Our diving quadcopter is a little heavy for its volume. Fill the upper layer of three of the frame's four waists, the corners between neighbouring arms, with as much lasting buoyancy as fits.

Datum: hull axis and seam plane, with X through the waist and arms at ±45°. The layer runs from 14 mm above the seam, where it is bonded to the block below, to 22 mm, where two ribs beside the hull tube (Ø112) stop it. At that height the shell's inner wall is 67.5 mm from the axis at the waist. Measured along an arm, it is 31.5 mm off the arm's centreline at 65 mm and 16.5 mm at 87.

Keep clear of a 24 mm wide speed controller on each arm's centreline, Ø7 screw bosses 63 mm along and 35 mm across, and a hex key that passes upward on X at radius 58.9.

Depth 3 m, fresh water. Fifteen a year.

Buoyancy that lasts at 3 m needs closed cells that 29 kPa does not crush, so I choose rigid closed-cell foam of 150 kg/m³. Each cubic centimetre then gives about 0.85 g of lift. Laser cutting from 8 mm sheet fills the layer exactly and needs no tooling. The foam must not be PVC, which gives off hydrogen chloride under the laser.

The outline does the rest. The inner edge is an arc 0.6 mm clear of the tube. The outer edge curves 0.4 to 0.9 mm inside the shell's wall, from 66.7 mm at the waist to the two ends, 87 mm along each arm. Each end stops 12.6 mm from the arm's centreline, 0.6 mm clear of the speed controller.

Small bites clear the screw bosses by the same 0.6 mm. A notch of 3 mm radius lets the hex key through and still leaves nearly 6 mm of foam behind it. The piece is symmetrical, so one shape serves all three waists.

CAD program (build123d, mm):

```python
"""Top float. Its underside lies on z = 0, which is 14 mm above the seam."""

from build123d import *

ARM_REACH = 225
ARM_SCREWS = [(130, 0), (170, 0)]
BODY_SCREWS = [(63, 35), (63, -35)]
BOSS_D = 7
FLOAT_LAYERS = {  # rigid closed-cell foam of 150 kg/m3 in the frame: underside from the seam, thickness, and the edge along an arm (place, half width), from the waist on
    "keel": (-20, 12, [(46.2, 46.2), (63, 30), (78, 13)]),
    "arm": (-8, 10, [(51.2, 51.2), (80, 29.4), (110, 17.6), (155, 11.1), (200, 10.3)]),
    "waist": (2, 12, [(50, 50), (80, 27.2), (108, 16.6)]),
    "top": (14, 8, [(47.2, 47.2), (65, 30.8), (87, 15.6)])}
FLOAT_PLAY = 0.6
FLOAT_LANE = 12.6
TUBE_D = 112
COLLAR_SCREW_R = 58.9
DOWN = (Align.CENTER, Align.CENTER, Align.MAX)
CUT = Mode.SUBTRACT


def float_plan(layer, boss_d):
    """One arm's share of a layer of closed-cell foam, clear of the tube and the screw bosses."""
    edge = FLOAT_LAYERS[layer][2]
    with BuildSketch() as plan:
        with BuildLine():
            for k in range(0, len(edge) - 1, 2):
                ThreePointArc(*edge[k:k + 3])
            Polyline(edge[-1], (edge[-1][0], 0), (0, 0), edge[0])
        make_face()
        mirror(about=Plane.XZ)
        Circle(TUBE_D / 2 + FLOAT_PLAY, mode=CUT)
        with Locations(*ARM_SCREWS, *BODY_SCREWS):
            Circle(boss_d / 2 + FLOAT_PLAY, mode=CUT)
    return plan.sketch


layer = "top"

with BuildSketch() as half:
    add(float_plan(layer, BOSS_D))
    with Locations((0, FLOAT_LANE)):
        Rectangle(2 * ARM_REACH, ARM_REACH, align=DOWN[1:], mode=CUT)
with BuildPart() as block:
    with BuildSketch():
        add(Rot(0, 0, -45) * half.sketch)
        mirror(about=Plane.XZ)
        with Locations((COLLAR_SCREW_R - 1, 0)):
            Circle(3, mode=CUT)
    extrude(amount=FLOAT_LAYERS[layer][1], dir=(0, 0, 1))

result = block.part
```
